- Outer of two seals round the door of a nitrogen oven; 120 a year.
- It sits in a channel on the door, 14 mm wide between ribs 6 mm high. The channel's inner edge is a rectangle of 678 x 698 mm with 54 mm corners.
- With the door shut, a flat steel plate stands 12 mm from the channel's floor. Welded parts vary, so the seal must still touch if this gap grows by 1 to 2 mm.
- The latch and hinges can press both seals together with about 1.1 kN. The two are 5.3 m long in all.
- The chamber is 270 Pa above the room, at most about 720 Pa.
- A water pipe cools the plate; the seal sees up to 150 °C for hours, with nitrogen and traces of NMP vapour.
- It must not shed particles or leave a gap at any corner.

The permitted force is 1100 N / 5300 mm = 0.2 N per mm of seal. A solid silicone strip 14 mm wide, squeezed by a fifth, would need about 14 x 0.2 x 2 MPa = 5.6 N per mm, so the profile has to be hollow.

I chose silicone because it stays elastic at 150 °C. The profile is 14 mm wide to fill the channel and 15 mm high, with a 1.5 mm wall and 5 mm corners. Shut, it is squeezed by 3 mm, or 20%, which covers the 1 to 2 mm by which the plate may stand off. The ribs guide its lower 6 mm, and the 9 mm above them are free to yield.

It is extruded, laid round a former and vulcanised end to end. The ring has one joint and no mitred corners, which could open. The middle line turns at a radius of 61 mm, so the outer side stretches by only 7 / 61 = 11%. A mould 0.7 m across would not pay for 120 a year.

A closed ring traps its air. From 20 to 150 °C this gains 101 kPa x 130 / 293 = 45 kPa, which on the hollow's 11 mm pushes with up to 0.5 N per mm, over twice the permitted force. So a 2 mm hole is punched through the outer side wall in the middle of each upright side, 8.5 mm above the channel's floor: there the hollow breathes over the rib to the room, and the chamber stays shut. The hole's lower edge is 1.5 mm above the rib, and still about 1.5 x 6 / 9 = 1 mm when the door has squeezed the free 9 mm to 6.

CAD program (CadQuery, mm):

```python
"""Outer door seal. The channel's floor is at z = 0, and the seal stands from it toward -z."""

import cadquery as cq

SEAL_W, SEAL_H, SEAL_WALL, SEAL_R = 14, 15, 1.5, 5  # hollow profile at its free height; the door squeezes it to 12
RIB = 6
RIB_OFFSETS, SEAL_CORNER = (8, 28, 48), 20  # outward from the chamber's mouth
LINER_W = 610
LINER_H = 630
VENT_D, VENT_UP = 2, 8.5  # breathing holes to the room, and their height above the channel's floor


def band(offset, width, height):
    """A band round the chamber's mouth, offset outside it."""
    outer, inner = (
        cq.Workplane("XY")
        .box(LINER_W + 2 * grown, LINER_H + 2 * grown, height)
        .edges("|Z")
        .fillet(SEAL_CORNER + grown)
        for grown in (offset + width, offset)
    )
    return outer.cut(inner)


offset = RIB_OFFSETS[1]

seal = band(offset + RIB, SEAL_W, SEAL_H).faces("|Z").edges().fillet(SEAL_R)
hollow = (
    band(offset + RIB + SEAL_WALL, SEAL_W - 2 * SEAL_WALL, SEAL_H - 2 * SEAL_WALL)
    .faces("|Z")
    .edges()
    .fillet(SEAL_R - SEAL_WALL)
)

# One in the middle of each upright side, from the hollow outward: the wall toward the chamber stays whole
middle = LINER_W / 2 + offset + RIB + SEAL_W / 2
left_vent, right_vent = (
    cq.Workplane("YZ", origin=(side * middle, 0, -VENT_UP))
    .circle(VENT_D / 2)
    .extrude(side * SEAL_W)
    for side in (-1, 1)
)

result = seal.cut(hollow).translate((0, 0, -SEAL_H / 2)).cut(left_vent).cut(right_vent)
```
